- A reduction gear in the drive of a small toy: 3:1 from the motor, then 3:1 onward.
- Runs free on a fixed steel pin of 1 mm.
- Datum: inner thrust face on the pin; distances are outward.
- Outer thrust face: 2.4 mm round, at 3.3.
- Motor pinion: 9 teeth, module 0.4, 20 degrees, addendum shifted out by 0.3 module. Spans 1.25 to 3.35, 7.25 from the pin.
- Driven wheel: 27 teeth, module 0.4, shifted in by 0.3, 11.4 across. Spans 0.15 to 1.35, also 7.25 away.
- Load: 3.3 mN m when the motor stalls; up to 3,300 rpm.
- Greased once, for life.
- 200,000 a year, two per toy.

Both meshes turn on one pin, so a 27-tooth wheel and a 9-tooth pinion are moulded as one piece. Acetal runs well on steel with a little grease. The bore is 1.08 mm, and the whole gear is 3 mm long, which leaves 0.3 mm of end play.

The pinion is 1.8 mm wide, though it meshes over only 1.2. The rest keeps the two large wheels, which overlap in side view, 0.6 mm apart.

Nine teeth are few. Shifting the pinion out by 0.3 module makes each tooth 0.69 mm thick at the pitch circle instead of 0.60. At stall it carries 3.3 / 1.8 = 1.8 N. Its root is 0.55 mm thick. With the load at the tip, the form factor is 0.18 and the stress 1.8 / (1.2 × 0.4 × 0.18) = 21 MPa, about a third of acetal's yield strength.

The outer face has a recess 8 mm across and 0.35 deep. The gate's mark lies in it and cannot rub. A 2.8 mm hub in its middle meets the thrust face.

The part in build123d (millimetres):

```python
"""First gear. z = 0 is its inner end, 0.15 outward of the brief's datum with the end play shared equally; +z points outward."""

import math
from build123d import *

def tan(degrees):
    return math.tan(math.radians(degrees))


def polar(radius, angle, about=(0, 0)):
    return about[0] + radius * math.cos(math.radians(angle)), about[1] + radius * math.sin(math.radians(angle))


SIDES = (1, -1)  # left, right
MODULE = 0.4
PRESSURE_ANGLE = 20
SHIFT = 0.3
BACKLASH = 0.03
PINION_TOOTH, WHEEL_TOOTH = (0.95, 1.4), (1.1, 1.2)  # tip and root, in modules: they stay in mesh with all play taken up
STAGES = ((9, 27), (9, 27), (11, 28))  # pinion and wheel, from the motor on
FIRST_PINION_W = 1.8
FIRST_WHEEL_W = 1.2
THRUST_D = 2.8
WEB_D, WEB_DEPTH = 8, 0.35  # the recess in a gear's outer face, in which the gate's vestige lies
PIN_BORE = 1.08
BORE_LEAD = 0.15


def along_z(at, d, start, end, draft=0.0):
    """A round pin along z through (x, y): d across at its start, it narrows by the draft toward its end."""
    plane = Plane((*at, start), x_dir=(1, 0, 0), z_dir=(0, 0, 1 if end > start else -1))
    length = abs(end - start)
    return Solid.make_cone(d / 2, d / 2 - length * tan(draft), length, plane) if draft else Solid.make_cylinder(d / 2, length, plane)


def tip_radius(teeth):
    return MODULE * (teeth / 2 + (PINION_TOOTH[0] + SHIFT if teeth < 17 else WHEEL_TOOTH[0] - SHIFT))


def gear_outline(teeth):
    """The first tooth lies on +x. Pinions are shifted out and wheels in."""
    shift, depth = (SHIFT, PINION_TOOTH[1]) if teeth < 17 else (-SHIFT, WHEEL_TOOTH[1])
    pitch_r, angle = MODULE * teeth / 2, math.radians(PRESSURE_ANGLE)
    base, root, tip = pitch_r * math.cos(angle), pitch_r - MODULE * (depth - shift), tip_radius(teeth)
    thick = MODULE * (math.pi / 2 + 2 * shift * math.tan(angle)) - BACKLASH
    involute = lambda a: math.tan(a) - a
    half = lambda r: math.degrees(thick / (2 * pitch_r) + involute(angle) - involute(math.acos(min(base / r, 1))))
    flank = (base, base + 0.4 * (tip - base), tip)
    with BuildLine(mode=Mode.PRIVATE) as tooth:
        for s in SIDES:
            Line(polar(root, s * half(base)), polar(base, s * half(base)))
            ThreePointArc(*(polar(r, s * half(r)) for r in flank))  # an arc through three points of the involute
        Line(polar(tip, -half(tip)), polar(tip, half(tip)))
        Line(polar(root, half(base)), polar(root, 360 / teeth - half(base)))
    return Face(Wire([edge.rotate(Axis.Z, 360 / teeth * k) for k in range(teeth) for edge in tooth.edges()]))


def bore(d, start, end, lead=BORE_LEAD):
    """A hole along z with a lead-in at both mouths."""
    with BuildPart(mode=Mode.PRIVATE) as hole:
        with BuildSketch(Plane.XZ):
            Polygon((0, start), (d / 2 + lead, start), (d / 2, start + 2 * lead), (d / 2, end - 2 * lead), (d / 2 + lead, end), (0, end), align=None)
        revolve(axis=Axis.Z)
    return hole.part


pinion_teeth = STAGES[1][0]
pinion_w = FIRST_PINION_W
wheel_teeth = STAGES[0][1]
wheel_w = FIRST_WHEEL_W

with BuildPart() as gear:
    extrude(gear_outline(pinion_teeth), amount=pinion_w, dir=(0, 0, 1))
    extrude(gear_outline(wheel_teeth).moved(Pos(0, 0, pinion_w)), amount=wheel_w, dir=(0, 0, 1))
    add(along_z((0, 0), WEB_D, pinion_w + wheel_w, pinion_w + wheel_w - WEB_DEPTH, 10), mode=Mode.SUBTRACT)
    add(along_z((0, 0), THRUST_D, pinion_w + wheel_w - WEB_DEPTH, pinion_w + wheel_w))
    add(bore(PIN_BORE, 0, pinion_w + wheel_w), mode=Mode.SUBTRACT)

result = gear.part
```
